A sander's mitre gauge has a plastic head that swivels on a steel bar. This pin is the pivot, and it also keeps the head on the bar when the gauge is lifted out.

- Heights count from the table's top, z = 0.
- Bar: top at z = -0.2, underside at -6, with a reamed 5 mm hole right through. The pin must stay in it for good and may not scrape the slot's floor at z = -6.
- Head: a floor from z = 0 to 3 with a 6.2 mm hole, at the bottom of a round well 16 mm wide at its floor and open upward. The well's corner is rounded by 1 mm.
- The head turns 60 degrees each way by hand; a separate knob clamps it.
- Side load: 50 N.
- Wood and metal dust, no lubrication.
- 3,000 a year, fitted from above.

Three diameters in a row make this a bar-turned part, and free-cutting steel suits it. Zinc plating keeps rust off.

The lower end is 5.03 mm across, a press fit in the reamed hole, with a tapered tip to start it. It ends at z = -5.5, which is 0.5 mm short of the slot's floor. Under 50 N its shear stress is only 50 / 19.9 = 2.5 MPa, so strength decides nothing.

Above the bar the pin widens to 6 mm. This shoulder lands on the bar and sets the depth when the pin is pressed in, so no gauge is needed. It also leaves 0.2 mm of play in the plastic hole.

The top is 10 mm across and 2 mm thick. It overlaps the hole by 1.9 mm all round and has ample room in the well. Its underside is at z = 3.2, 0.2 mm over the plastic floor, so the pin never clamps the head.

CAD program (build123d, mm):

```python
"""Mitre pin."""

from math import radians, sin, tan
from build123d import *

SIDES = (-1, 1)
SLOT_DEPTH = 6
MITRE_WALL = 3
BAR_SINK = 0.2
PIN_D, PIN_SEAT, PIN_HEAD = 6, 5, (10, 2)


def closed(edges):
    """The face inside these edges, looking up."""
    face = Face(Wire(edges))
    return face if face.normal_at().Z > 0 else -face


def outline(*corners):
    """A polygon through corners (x, y), or (x, y, radius) where one is rounded."""
    points, runs = [Vector(c[:2]) for c in corners], []
    for i, (point, corner) in enumerate(zip(points, corners)):
        if len(corner) == 2:
            runs.append([point])
            continue
        a, b = ((points[(i + k) % len(points)] - point).normalized() for k in SIDES)
        half, r = radians(a.get_angle(b)) / 2, corner[2]
        runs.append([point + a * (r / tan(half)), point + (a + b).normalized() * (r / sin(half) - r), point + b * (r / tan(half))])
    edges = []
    for run, following in zip(runs, runs[1:] + runs[:1]):
        if len(run) == 3:
            edges.append(Edge.make_three_point_arc(*run))
        if (following[0] - run[-1]).length > 1e-6:
            edges.append(Edge.make_line(run[-1], following[0]))
    return closed(edges)


def turned(*corners):
    """A round piece about z, from the corners (r, z) of its half section."""
    with BuildPart() as part:
        with BuildSketch(Plane.XZ):
            add(outline(*corners))
        revolve(axis=Axis.Z)
    return part.part


seat, r, rim = PIN_SEAT / 2 + 0.015, PIN_D / 2, PIN_HEAD[0] / 2
tip, neck = 0.5 - SLOT_DEPTH, MITRE_WALL + 0.2
top = neck + PIN_HEAD[1]

result = turned((0, tip), (seat - 0.3, tip), (seat, tip + 0.6), (seat, -BAR_SINK), (r, -BAR_SINK), (r, neck), (rim, neck), (rim, top - 0.5), (rim - 0.5, top), (0, top))
```
